Four of the six road wheels on a tracked robot turn on fixed stub axles. Each sticks out from the hull's wall, so 600 a year are needed.

All positions are outward from the wall's outer face. The wall is 2.5 mm thick with a 21 mm hole. A 6 mm doubler on its outside has a 20 mm hole that locates the axle. Inside the wall there is 35 mm of room, reachable with a socket.

The wheel runs on two 20 x 47 x 14 ball bearings, from 56 to 70 mm and from 109 to 123 mm, with a spacer between. A 25 mm lip seal runs from 46 to 53 mm. Outboard of the bearings another spacer reaches the guard plate, whose inner face is at 159 mm. An M12 bolt through the guard must clamp that whole stack.

The wheel load is 1,850 N at 90 mm. Mud reaches everything outside the seal. Axles are replaced with spanners.

This is a stepped cantilever, so I turn it from C45 bar and hold it with a nut instead of welding, which also makes it replaceable. The tail is M16 behind a 20 mm spigot that fits the doubler.

A 36 mm collar, 12 mm long, seats on the doubler. Two flats 30 mm across hold it while the nut is tightened. Outside it, a 25 mm diameter serves the seal and ends as the bearings' shoulder at 56 mm. Bending beside the collar is 1,850 x 72 = 133 Nm, or 87 MPa; at the step to 20 mm it is 80 MPa.

At the doubler's face the moment is 155 Nm. Tipping over a flat's edge, 15 mm out, it pulls 10.4 kN on the thread's 13 mm relief, or 78 MPa before preload.

The outer end is tapped M12 and stops 0.5 mm short of the guard, so that the bolt clamps the bearing stack and not the axle's end.

The part in FreeCAD (millimetres):

```python
"""Wheel axle. Z points outward from the robot's centre plane; the wall's outer face is at Z = 245 (HULL_Y)."""

import FreeCAD as App
import Part
from FreeCAD import Vector
from math import radians, tan

SIDES = (-1, 1)  # left, right
HULL_Y = 245
SIDE_T = 2.5
INNER_Y = HULL_Y - SIDE_T
TRACK_Y = 335
B6204 = (20, 47, 14)
HUB_HALF = 45
LIP_T = 4
LIP_SEAL_ROOM = 8
HUB_LIP = HUB_HALF - LIP_SEAL_ROOM
HUB_BEARINGS = (-34, HUB_LIP - LIP_T - B6204[2])
DOUBLER_T = 6
COLLAR_D, COLLAR_LENGTH, COLLAR_FLATS, SEAL_SEAT = 36, 12, 30, 25
GUARD_Y = 404
AXLE_TAIL, AXLE_END = 216, GUARD_Y - 0.5  # short of the guard, so that its bolt (40 Nm) clamps spacers and inner rings


def half_section(points):
    """Radii and heights, to be revolved about Z."""
    corners = [Vector(r, 0, z) for r, z in points]
    return Part.Face(Part.makePolygon(corners + corners[:1]))


def axle_nose(collar, d):
    """The axle from the collar's inner face out: collar, seal seat and the seat of two 6204 bearings."""
    r, seat, shoulder = d / 2, B6204[0] / 2 + 0.003, TRACK_Y + HUB_BEARINGS[0]
    return [(r - 0.5, collar), (r, collar + 0.5), (r, collar + COLLAR_LENGTH - 1), (r - 1, collar + COLLAR_LENGTH), (SEAL_SEAT / 2, collar + COLLAR_LENGTH), (SEAL_SEAT / 2, shoulder - 1.5),
            (SEAL_SEAT / 2 - 0.5, shoulder), (seat, shoulder), (seat, AXLE_END - 1), (seat - 1, AXLE_END)]


WHEEL_AXLE = [(6.5, AXLE_TAIL), (8, AXLE_TAIL + 1.5), (8, INNER_Y - 1), (6.5, INNER_Y - 1), (6.5, INNER_Y + 3), (9.47, INNER_Y + 3), (9.97, INNER_Y + 3.5), (9.97, HULL_Y + DOUBLER_T), *axle_nose(HULL_Y + DOUBLER_T, COLLAR_D)]  # M16 tail
END_THREAD, END_DRILL = 24, 31  # depths of the thread and of its drilled hole in the outer end


def tapped_end(d, core):
    """A blind tapped hole below Z = 0, with its drilled run-out."""
    return [(0, 0), (d / 2, 0), (d / 2, -END_THREAD), (core / 2, -END_THREAD), (core / 2, -END_DRILL), (0, -END_DRILL - core / 2 * tan(radians(20)))]


stub = half_section([(0, AXLE_TAIL), *WHEEL_AXLE, (0, AXLE_END)]).revolve(Vector(0, 0, 0), Vector(0, 0, 1), 360)
hole = half_section([(r, AXLE_END + z) for r, z in tapped_end(12, 10.2)]).revolve(Vector(0, 0, 0), Vector(0, 0, 1), 360)
stub = stub.cut(hole)
for s in SIDES:
    corner = Vector(s * (COLLAR_FLATS / 2 + 5) - 5, -COLLAR_D / 2, HULL_Y + DOUBLER_T)
    stub = stub.cut(Part.makeBox(10, COLLAR_D, COLLAR_LENGTH, corner))  # spanner flats

result = stub.removeSplitter()
Part.show(result)
```
